This body holds a hand-turned needle valve that lets air or purge gas slowly into a vacuum chamber. The datum is the tip of the closed stem; heights run toward the user.

- Stem: a cone growing from 2 to 6.8 mm diameter over its first 6 mm, then plain at 6.8 mm. An M8 × 1 thread lies at 25 to 35 mm when shut, and the stem lifts 4 mm.
- Stem seal: a 1 mm washer, a 5 mm packing and a 3 mm follower, all for a 10 mm bore. A cap nut, M14 × 1, presses the follower and needs 1 mm of take-up.
- The 1.5 mm control panel has a 14.3 mm hole; its rear face is at 31 mm. The body is fixed from the front.
- Chamber line: on the axis, at the back. Gas line: square to it, at 13 mm. Both are G1/8 with 8 mm studs, sealed on the face by rings up to 13.5 mm across.
- Vacuum to 1 bar of gas, room temperature. 600 a year.

Threads, a seat and two ports call for a metal that cuts cleanly, so I use free-machining brass. Flat bar of 25 × 20 mm gives the side port a face without milling one. The body is turned from both ends, and the port follows on the mill.

A 4 mm seat meets the cone 2.5 mm above its tip, and is small enough to admit gas gently. Above it a 7 mm bore clears the stem, and the side port breaks into that bore.

The M8 thread runs from 23 to 39 mm. There the 10 mm gland begins, so the lifted stem's thread stops against the washer. The neck ends at 47 mm, which leaves the follower 1 mm proud for take-up.

A shoulder at 31 mm bears behind the panel. The neck's M14 × 1 thread takes both a panel nut and the cap nut. Each port is drilled 13 mm and tapped 10.5 mm deep for its 8 mm stud.

The part in OpenSCAD (millimetres):

```openscad
// Vent valve body.

$fn = 96;
eps = 0.01;

LEAD_IN = 0.3;  // chamfer at the mouth of a bore or the end of a spigot

// ISO 228 G1/8, studs and ports to ISO 1179
G18_D = 9.73;
G18_DRILL = 8.8;
G18_TAPPED = 10.5;
G18_DRILLED = 13;

CONE_TIP = 2;
CONE_L = 6;
NOSE_D = 6.8;
STEM_THREAD = 8;
STEM_PITCH = 1;
THREAD_FROM = 25;
THREAD_TO = 35;
LIFT = 4;
TAPPED_TO = THREAD_FROM - 2 * STEM_PITCH;
GLAND_FLOOR = THREAD_TO + LIFT;
GLAND_D = 10;
GLAND_WASHER = 1;
PACKING_L = 5;
FOLLOWER_L = 3;
PACKING_TOP = GLAND_FLOOR + GLAND_WASHER + PACKING_L;
FOLLOWER_TOP = PACKING_TOP + FOLLOWER_L;
NECK_TOP = FOLLOWER_TOP - 1;
SIDE_PORT = 13;
VALVE_END = -21;
RELIEF_W = 2;
RELIEF_DEPTH = 0.8;

BODY = 25;
THICK = 20;
NECK = 14;
SHOULDER = 31;
SEAT = 4;

// Where the shut stem's cone is as wide as the seat.
SEAT_HEIGHT = CONE_L * (SEAT - CONE_TIP) / (NOSE_D - CONE_TIP);

half = BODY / 2;
crest = NECK / 2;
relief = SHOULDER + RELIEF_W;
root = crest - RELIEF_DEPTH;

module bore(d, from, to) {
    translate([0, 0, from])
        cylinder(d = d, h = to - from);
}

// Chamfers the mouth of a hole that goes up from the origin.
module lead_in(d) {
    translate([0, 0, -eps])
        cylinder(r1 = d / 2 + LEAD_IN + eps, r2 = d / 2 - LEAD_IN, h = 2 * LEAD_IN + eps);
}

// A tapped port to ISO 228, which is sealed on its face.
// The drilled hole has a point of 118 degrees.
module pipe_port() {
    rotate_extrude()
        polygon([
            [0, -eps],
            [G18_D / 2 + LEAD_IN + eps, -eps],
            [G18_D / 2, LEAD_IN],
            [G18_D / 2, G18_TAPPED],
            [G18_DRILL / 2, G18_TAPPED],
            [G18_DRILL / 2, G18_DRILLED],
            [0, G18_DRILLED + 0.3 * G18_DRILL]
        ]);
}

module neck() {
    rotate_extrude()
        polygon([
            [0, SHOULDER - 1],
            [root, SHOULDER - 1],
            [root, relief],
            [crest, relief],
            [crest, NECK_TOP - RELIEF_DEPTH],
            [root, NECK_TOP],
            [0, NECK_TOP]
        ]);
}

difference() {
    union() {
        translate([-half, -THICK / 2, VALVE_END])
            cube([BODY, THICK, SHOULDER - VALVE_END]);
        neck();
    }
    bore(GLAND_D, GLAND_FLOOR, NECK_TOP + eps);
    translate([0, 0, NECK_TOP])
        mirror([0, 0, 1])
            lead_in(GLAND_D);
    bore(STEM_THREAD, TAPPED_TO, GLAND_FLOOR + eps);
    bore(STEM_THREAD - STEM_PITCH, SEAT_HEIGHT, THREAD_FROM);
    bore(SEAT, VALVE_END - eps, SEAT_HEIGHT + eps);
    translate([0, 0, VALVE_END])
        pipe_port();
    translate([-half, 0, SIDE_PORT])
        rotate([0, 90, 0])
            pipe_port();
}
```
